A mobile robot has a thin sheet skirt round its foot, and something must hold the skirt's lower edge to the chassis. The chassis offers the underside of a 4.8 mm steel base plate, 80.3 above the ground. At the robot's sides the skirt's inner face hangs straight down from that plate's edge. Along the middle of the front and rear the edge stops 2 mm short of that face, to clear the skirt's upper bend, and six of the ten places lie wholly or partly there. The skirt's own lower edge is 25 above the ground.

M4 button-head screws come through the 1.9 mm skirt at 33 above the ground. Some places have one screw and others have two, 10 mm apart, and one part should serve them all. A boot can knock the skirt inward with 200 N at the screws. There are ten places on each robot, so 1,000 a year, used indoors on floors that get mopped.

A flat tab welded under the base plate does the job, and at 1,000 a year it nests well in laser-cut plate.

The screws sit 47 mm below the weld, so a 200 N knock bends the tab with 9.5 N m. At 22 wide and 4.76 thick its section modulus is 83 mm³, which gives 114 MPa in S235. A 3 mm tab would see nearly 290 and stay bent.

Where the plate's edge stops 2 mm short, only 2.76 mm of the tab's thickness lies under it, and a joint of that depth alone would see 340 MPa. There the tab must be welded in the 2 mm step on its outer side as well as behind, with the outer bead no prouder than the tab's face.

Where the plate's edge is flush with the tab's face there is no step, and a bead behind alone, with a 3 mm throat, would see nearly 290 MPa as the knock pulls its root open. There the tab's outer top edge must be ground to a 2 mm bevel before welding, and the groove filled and dressed flush.

The thickness also gives the M4 screws enough thread, so no nut is needed behind the skirt. Every tab has two tapped holes 10 apart, and where there is one screw the other hole stays empty. The tab ends 26 above the ground, 1 mm short of the skirt's edge, so it never shows or catches. It is coated together with the chassis.

The model, in build123d:

```python
"""Skirt hanger.

y is the height above the ground; the face at z = 0 lies against the skirt.
"""

from functools import cache
from build123d import *

SHEET = 1.9
WALL = 4.76
SKIRT_LOW = 25
SKIRT_TOP = 87
SKIRT_SCREW_Z = 33
HANGER_W = 22
HANGER_PITCH = 10
BASE_TOP = SKIRT_TOP - SHEET
BASE_Z = BASE_TOP - WALL
SIDES = (1, -1)
CUT = Mode.SUBTRACT
UNDER_FACE = (Align.CENTER, Align.CENTER, Align.MAX)
HANGER_HOLES = [Pos(s * HANGER_PITCH / 2, SKIRT_SCREW_Z, 0) for s in SIDES]


def block(x0, x1, y0, y1, z0, z1, mode=Mode.ADD):
    with Locations(((x0 + x1) / 2, (y0 + y1) / 2, (z0 + z1) / 2)):
        Box(abs(x1 - x0), abs(y1 - y0), abs(z1 - z0), mode=mode)


def holes(d, places, depth=16):
    """Holes from each place down into the piece."""
    with Locations(*places):
        Cylinder(d / 2, depth, align=UNDER_FACE, mode=CUT)


@cache
def make_skirt_hanger():
    with BuildPart() as hanger:
        block(-HANGER_W / 2, HANGER_W / 2, SKIRT_LOW + 1, BASE_Z, -WALL, 0)
        holes(4, HANGER_HOLES)  # tapped
    return hanger.part


result = make_skirt_hanger()
```
